We need a fixed passage for eight leads and hoses through the hollow base joint of a welding robot. It also forms the inner wall of the joint's grease room.

Take the underside of the base's deck as datum, with heights upward. The deck has a 50 mm bore, 20 mm long, an O-ring recess at its lower mouth, and three M5 threads on a 63 mm circle. A grease fitting with a 10 mm hexagon stands below the deck at 45 mm radius. From 62 to 130 mm up, a gear with a 53 mm bore spins round the passage at about 950 rpm. A 50 × 68 × 8 lip seal in the turret sits at 140 to 148 mm and turns 165° each way at up to 175°/s. The passage is fitted from below, through that seal. A plastic bush with a 44.1 mm shank and a 49 mm flange presses 12 mm into each end. Make 800 a year.

The tube must stay still, seal at both ends and clear a spinning gear, so it has to be round and true. I turn it from C45 hollow bar, which saves boring out a solid.

The outside is 49.96 mm. It slides into the deck's bore, carries the seal lip and leaves 1.5 mm to the gear. The lip moves at only about 0.08 m/s, so the track stays unhardened, but it is plunge-ground after turning, because a turned helix would pump grease past the lip. The bore is 44 mm, which grips the bushes and leaves a 3 mm wall.

A 6 mm flange below takes the three M5 screws and closes the O-ring's recess. At 76 mm across it passes the grease fitting by about 1 mm. The tube rises 156 mm above the deck's underside, 8 mm past the seal. Its last 4 mm taper to 46 mm, about 26° to the axis, and a 1 mm radius blends the taper into the track, so that the tube spreads the seal's lip gently on its way up. A 0.8 mm chamfer at 45° would narrow the top edge only to 48.4 mm, about the size of the unstretched lip, and could cut it. The upper bush goes in once the tube is through the seal, as its 49 mm flange would catch the lip.

CAD program (OpenSCAD, mm):

```openscad
// Guide tube.

$fn = 96;

LEAD = 0.5;  // lead-in chamfer on seats and spigots
SLIP = 0.04;  // off the diameter of a spigot that slides home
CLEAR = 5.5;  // clearance hole for M5

BASE_BOSS = 98;  // height of the boss's underside

TUBE_D = 50;
TUBE_BORE = 44;
TUBE_FLANGE = 76;
TUBE_THICK = 6;
TUBE_TOP = 254;
TUBE_PCD = 63;
TUBE_TAPER = [46, 4];  // the top's diameter and the length

FLANGE_LEAD = 0.8;
TAPER_RADIUS = 1;
HOLES = 3;
eps = 0.01;

end = TUBE_TOP - BASE_BOSS;
outer_r = (TUBE_D - SLIP) / 2;
flange_r = TUBE_FLANGE / 2;
bore_r = TUBE_BORE / 2;

// In place of a chamfer, the top has a taper that spreads the seal's lip, with a radius where it meets the track
taper_angle = atan((outer_r - TUBE_TAPER[0] / 2) / TUBE_TAPER[1]);
taper_arc = [
    for (k = [0:8])
        let (a = taper_angle * k / 8)
        [
            outer_r - TAPER_RADIUS + TAPER_RADIUS * cos(a),
            end - TUBE_TAPER[1] - TAPER_RADIUS * tan(taper_angle / 2) + TAPER_RADIUS * sin(a)
        ]
];

TUBE_OUT = concat(
    [
        [flange_r - FLANGE_LEAD, -TUBE_THICK],
        [flange_r, -TUBE_THICK + FLANGE_LEAD],
        [flange_r, -FLANGE_LEAD],
        [flange_r - FLANGE_LEAD, 0],
        [outer_r, 0]
    ],
    taper_arc,
    [[TUBE_TAPER[0] / 2, end]]
);

TUBE_IN = [
    [bore_r + LEAD, end],
    [bore_r, end - LEAD],
    [bore_r, -TUBE_THICK + LEAD],
    [bore_r + LEAD, -TUBE_THICK]
];

module tube_holes() {
    for (k = [0:HOLES - 1])
        rotate([0, 0, 360 * k / HOLES])
            translate([TUBE_PCD / 2, 0, -TUBE_THICK - eps])
                cylinder(d = CLEAR, h = TUBE_THICK + 2 * eps);
}

difference() {
    rotate_extrude()
        polygon(concat(TUBE_OUT, TUBE_IN));
    tube_holes();
}
```
